A robot's elbow turns about J3 in a fork and carries the drive that rolls the forearm about J4. Datum: J3 and the middle plane; x forward, y up, z toward the J3 drive; mm.

- Fork: inner faces at z ±48. Below J3 its root leaves a round of 96 about (−10,6), while the elbow turns from −50° to 120°.
- J3 reducer: output face at z 32, 16 M3 threads on 62, 50 boss; its flange, 90 across, starts at z 44.
- J4 runs along x at y 40. Its reducer comes in a ring, 84 outside, x 74 to 95, with a mouth flange 104 high, 74 wide and 5.5 thick, held by eight M3 on 94. Six M3 cross screws clock it. Behind it the reducer's flange, 80 across, reaches back to x 63, and the belt pulley, 40 across with its belt, to x 48.
- J4 motor: 40 square, x −38 to 34, centred at y −3, on a bracket with two M4 at (39,27) and (39,−33).
- A lid, 128 × 5, closes the far side and carries a bearing journal.
- A hose clip needs two M4 on top.
- The harness is clipped to a post inside, which needs an M3 in the floor at (−12,54).
- J3 gives 82 N m at peak. 40 a year.

Everything inside has to go in from the far side or the nose, so the housing is a pot with a floor toward the J3 drive. It is 92 mm wide, 2 mm clear of each fork face.

The floor is 6 mm thick. The J3 reducer bolts to one side of it, in a 126 mm recess, and the J4 motor's bracket to the other. The reducer's screws go in from inside, through the lid's opening.

It is milled from solid 6061-T6. The opening has a radius of 61 mm, so an 80 mm side cutter can enter and hollow the head behind it. That leaves a 7 mm ledge for the lid's screws.

The back is a round of 80 mm about J3, so it clears the fork's root as it turns. The nose is 112 mm round with flats. Beside the 84 mm bore the flats leave 4 mm, which takes the countersunk cross screws. The ring's flange screws sit above and below, where the wall is thickest.

The hose clip's two holes are on the crown at x 20. Further back, at x −7, the crown is only 4 mm from the fork's root with the elbow at 120°, so clip and hose would be crushed. At x 20 a clip up to 20 mm wide stays in front of the root, and the wall still gives the M4 8 mm of thread. The hose has to loop outside the fork.

CAD program (CadQuery, mm):

```python
"""Elbow housing."""

import math
import cadquery as cq

J4_OFFSET = 40  # J3 to the J4 line
J4_SEAM = 95  # along the J4 line, from the foot of the offset
PITCH = {3: 0.5, 4: 0.7, 5: 0.8}
CLEARANCE = {3: 3.4, 4: 4.5, 5: 5.5}
FLAT_HEAD_D = 6.72  # ISO 10642 M3
DOWEL_D = 4
LEAD_IN = 0.5
PRESS = 0.02  # off a reamed hole that holds a pin; the hole that slips over a dowel is as much over
DOWEL_TIGHT = DOWEL_D - PRESS
WEB = 6  # wherever a bolt circle or a motor plate is screwed on
BOSS_R = 4.5  # round a thread
BASE_R = 8.5
SHALLOW_R = 5.5
REDUCER = {
    20: dict(screw=3, face=26, inner_circle=62, threads=16, pilot_d=50),
    17: dict(d=80, flange=14),
}
HALF = 46
J3_SEAT = 58
HEAD_R, HEAD_RISE, HEAD_EDGE = 80, (4, 17), 5  # the back is round about J3, and rises to the crown about a second centre
NOSE_R, NOSE_EDGE, NOSE_LAND = 56, 1, 4
BELLY_R, CHIN_ANGLE, CHIN_BLEND_R = 79, 20, 12  # under the nose a cone widens to the round about J3
CROWN_HOLE_X, CROWN_HOLE_ANGLE, CROWN_HOLE_L = 20, 21, 12  # two M4 on the crown take the buyer's hose clip, which stays in front of the fork's root
HEAD_RECESS_R, HEAD_OPENING_R = 63, 61  # round the reducer, and under the lid
HEAD_FLOOR = J3_SEAT - REDUCER[20]["face"] - WEB
HEAD_LID_R, HEAD_LID_T, HEAD_LID_PLAY, HEAD_LID_CIRCLE = 64, 5, 0.3, 118
HEAD_LID_DOWEL_ANGLES = (120, 240)
HEAD_RELIEF_W = 15
HEAD_RELIEFS = ((((0, 0, 71), (18, 38, 40.5), (-4, 8, 71)), 4), (((0, 0, 73), (18, 44, 40.5), (-3, 11, 73)), 3))
HEAD_LEDGE_T = HEAD_FLOOR - HEAD_RELIEFS[0][1] * HEAD_RELIEF_W + HALF - HEAD_LID_T  # under the lid
J4_BACK, J4_BORE, J4_BORE_END, J4_RING_SKIRT = 63, 84, 58, 3
J4_PASSAGE_D, J4_PASSAGE_END = 58, 40  # round the pulley
J4_RING_AT = J4_BACK + REDUCER[17]["flange"] - J4_RING_SKIRT
J4_FLANGE_R, J4_FLANGE_W, J4_FLANGE_T, J4_FLANGE_CIRCLE, J4_FLANGE_ANGLES = 52, 74, 5.5, 94, (50, 76, 104, 130)  # of the ring, sunk in the nose
J4_CENTRES = 43
J4_MOTOR_FACE = 34
J4_PLATE_T = 10
J4_FOOT_SCREWS = 60
J4_MARK_FROM_GAP = 3  # the J4 zero marks on the far flats, which then lie in one plane
CROSS_SCREWS = ((7.5, -14), (11.5, 0), (7.5, 14))  # from the J4 seam and the J4 line, on both sides of the seam
MARK_D = 2.5
MARK_DEPTH = 1.5
ELBOW_CLIP = (-12, 54, 90)


def polar(radius, angle):
    return radius * math.cos(math.radians(angle)), radius * math.sin(math.radians(angle))


def bolt_circle(diameter, count):
    """Evenly spaced points, half a step off the X axis."""
    step = 360 / count
    return [polar(diameter / 2, step / 2 + k * step) for k in range(count)]


def level(z):
    """A workplane at that height, facing +Z."""
    return cq.Workplane("XY", origin=(0, 0, z))


def nose_plane(x):
    """A workplane across the J4 line, facing +X."""
    return cq.Workplane(cq.Plane(origin=(x, J4_OFFSET, 0), xDir=(0, 0, -1), normal=(1, 0, 0)))


HEAD_LID_SCREWS = bolt_circle(HEAD_LID_CIRCLE, 6)
HEAD_LID_DOWELS = [polar(HEAD_LID_CIRCLE / 2, angle) for angle in HEAD_LID_DOWEL_ANGLES]
HEAD_ROUNDS = ((0, 0, HEAD_R), (2 * J4_SEAM, 0, HEAD_R), (2 * J4_SEAM, HEAD_RISE[1], HEAD_R), (*HEAD_RISE, HEAD_R))
J4_FLANGE_SCREWS = [polar(J4_FLANGE_CIRCLE / 2, side * angle) for side in (1, -1) for angle in J4_FLANGE_ANGLES]
J4_FOOT = [(J4_MOTOR_FACE + J4_PLATE_T / 2, J4_OFFSET - J4_CENTRES + side * J4_FOOT_SCREWS / 2) for side in (1, -1)]


def outline(rounds, z):
    """Arcs on the rounds, joined by their common tangents."""
    tangents = []
    for (ax, ay, ra), (bx, by, rb) in zip(rounds, rounds[1:] + rounds[:1]):
        angle = math.atan2(by - ay, bx - ax) - math.acos((ra - rb) / math.hypot(bx - ax, by - ay))
        x, y = math.cos(angle), math.sin(angle)
        tangents.append(((ax + ra * x, ay + ra * y), (bx + rb * x, by + rb * y)))
    shape = level(z).moveTo(*tangents[0][0])
    for (_, end), (following, _) in zip(tangents, tangents[1:] + tangents[:1]):
        shape = shape.lineTo(*end).tangentArcPoint(following, relative=False)
    return shape.close()


def elbow_skin():
    """Flat at the sides and round about J3 at the back; crown, chin and belly are round about the J4 line."""
    lip = (J4_SEAM - NOSE_LAND, J4_OFFSET - NOSE_R)
    under = (
        cq.Sketch()
        .polygon([
            (-J4_SEAM, -BELLY_R),
            (-J4_SEAM, -2 * HEAD_R),
            (J4_SEAM, -2 * HEAD_R),
            (J4_SEAM, lip[1]),
            lip,
            (0, lip[1] - lip[0] * math.tan(math.radians(CHIN_ANGLE))),
            (0, -BELLY_R),
            (-J4_SEAM, -BELLY_R),
        ])
        .circle(BELLY_R, mode="s")
        .vertices(
            cq.selectors.NearestToPointSelector((BELLY_R, lip[1], 0))
            + cq.selectors.NearestToPointSelector((*lip, 0))
        )
        .fillet(CHIN_BLEND_R)
    )
    # Profiles stand on edge, so that half a turn about the J4 line clears one side
    upright = cq.Plane(origin=(0, J4_OFFSET, J4_OFFSET), xDir=(1, 0, 0), normal=(0, 1, 0))
    j4_line = (0, J4_OFFSET, 0), (1, J4_OFFSET, 0)
    below_nose = cq.Workplane(upright).placeSketch(under).revolve(180, *j4_line)
    above_nose = (
        cq.Workplane(upright)
        .moveTo(0, J4_OFFSET + 1.5 * NOSE_R)
        .rect(2 * J4_SEAM, NOSE_R)
        .revolve(180, *j4_line)
    )
    beyond_seam = cq.Workplane("YZ", origin=(J4_SEAM, 0, 0)).rect(4 * HEAD_R, 4 * HEAD_R).extrude(3 * HEAD_R)
    return (
        outline(HEAD_ROUNDS, -HALF)
        .extrude(2 * HALF)
        .faces("|Z")
        .edges()
        .chamfer(HEAD_EDGE)
        .cut(beyond_seam)
        .cut(below_nose)
        .cut(above_nose)
    )


def head_opening(low, high):
    """Round, less the lands round the lid's screws and dowels, with the corners that a cutter leaves."""
    opening = level(low).circle(HEAD_OPENING_R).extrude(high - low)
    land = level(low).center(HEAD_LID_CIRCLE / 2, 0).circle(BOSS_R).extrude(high - low)
    for angle in (*range(30, 360, 60), *HEAD_LID_DOWEL_ANGLES):
        opening = opening.cut(land.rotate((0, 0, 0), (0, 0, 1), angle))

    def is_corner(edge):
        centre = edge.Center()
        return abs(math.hypot(centre.x, centre.y) - HEAD_OPENING_R) < 0.01 and centre.x < HEAD_OPENING_R - 1

    return opening.edges("|Z").filter(is_corner).fillet(BASE_R)


unit, ledge = REDUCER[20], HEAD_LID_T - HALF
housing = elbow_skin().faces(">X").edges().chamfer(NOSE_EDGE)

# Inside: open to the far side, under a sunk lid
housing = housing.cut(level(-HALF).circle(HEAD_LID_R + HEAD_LID_PLAY).extrude(HEAD_LID_T))
housing = housing.cut(head_opening(ledge, HEAD_FLOOR))
for rounds, widths in HEAD_RELIEFS:
    housing = housing.cut(outline(rounds, HEAD_FLOOR - widths * HEAD_RELIEF_W).extrude(widths * HEAD_RELIEF_W))
housing = (
    housing
    .copyWorkplane(level(ledge))
    .pushPoints(HEAD_LID_SCREWS)
    .circle(3 / 2)
    .cutBlind(HEAD_LEDGE_T)
    .copyWorkplane(level(ledge))
    .pushPoints(HEAD_LID_DOWELS)
    .circle(DOWEL_TIGHT / 2)
    .cutBlind(HEAD_LEDGE_T)
)

# The floor is bolted to the output of the J3 reducer, and carries the J4 motor
housing = (
    housing
    .copyWorkplane(level(HALF))
    .pushPoints([(0, 0)])
    .hole(2 * HEAD_RECESS_R, HALF - HEAD_FLOOR - WEB)
    .copyWorkplane(level(HEAD_FLOOR + WEB))
    .pushPoints([(0, 0)])
    .cskHole(unit["pilot_d"], unit["pilot_d"] + 2 * LEAD_IN, 90, WEB)
    .copyWorkplane(level(HEAD_FLOOR))
    .pushPoints(bolt_circle(unit["inner_circle"], unit["threads"]))
    .circle(CLEARANCE[unit["screw"]] / 2)
    .cutBlind(WEB)
    .copyWorkplane(level(HEAD_FLOOR))
    .pushPoints(J4_FOOT)
    .circle(4 / 2)
    .cutBlind(WEB)
    .copyWorkplane(level(HEAD_FLOOR))
    .pushPoints([ELBOW_CLIP[:2]])
    .circle(3 / 2)
    .cutBlind(WEB)
)

# The nose takes the J4 reducer in its ring
j4_flange = (
    cq.Sketch()
    .circle(J4_FLANGE_R + LEAD_IN)
    .rect(J4_FLANGE_W + 2 * LEAD_IN, 4 * J4_FLANGE_R, mode="i")
    .vertices()
    .fillet(SHALLOW_R + LEAD_IN)
)
housing = (
    housing
    .copyWorkplane(nose_plane(J4_SEAM))
    .pushPoints([(0, 0)])
    .cskHole(J4_BORE, J4_BORE + 2 * LEAD_IN, 90, J4_SEAM - J4_RING_AT + LEAD_IN)
    .cut(nose_plane(J4_SEAM).placeSketch(j4_flange).extrude(-J4_FLANGE_T))
    .copyWorkplane(nose_plane(J4_SEAM - J4_FLANGE_T))
    .pushPoints(J4_FLANGE_SCREWS)
    .hole(3, 9)
    .copyWorkplane(nose_plane(J4_SEAM - J4_FLANGE_T))
    .pushPoints(J4_FLANGE_SCREWS)
    .hole(3 - PITCH[3], 9 + 3 * PITCH[3])
    .copyWorkplane(nose_plane(J4_SEAM))
    .pushPoints([(0, 0)])
    .hole(REDUCER[17]["d"] + 1, J4_SEAM - J4_BORE_END)
    .copyWorkplane(nose_plane(J4_BORE_END))
    .pushPoints([(0, 0)])
    .hole(J4_PASSAGE_D, J4_BORE_END - J4_PASSAGE_END)
    .copyWorkplane(level(-HALF))
    .pushPoints([(J4_SEAM - J4_MARK_FROM_GAP, J4_OFFSET)])
    .circle(MARK_D / 2)
    .cutBlind(MARK_DEPTH)
)
for side in (1, -1):
    y, z = polar(NOSE_R, side * CROWN_HOLE_ANGLE)
    crown = cq.Plane(origin=(CROWN_HOLE_X, J4_OFFSET + y, z), xDir=(1, 0, 0), normal=(0, y, z))
    flat = cq.Plane(origin=(J4_SEAM, J4_OFFSET, side * HALF), xDir=(1, 0, 0), normal=(0, 0, side))
    housing = (
        housing
        .copyWorkplane(cq.Workplane(crown))
        .pushPoints([(0, 0)])
        .hole(4, CROWN_HOLE_L)
        .copyWorkplane(cq.Workplane(flat))
        .pushPoints([(-x, side * y) for x, y in CROSS_SCREWS])
        .cskHole(CLEARANCE[3], FLAT_HEAD_D, 90, 10)
    )

result = housing
```
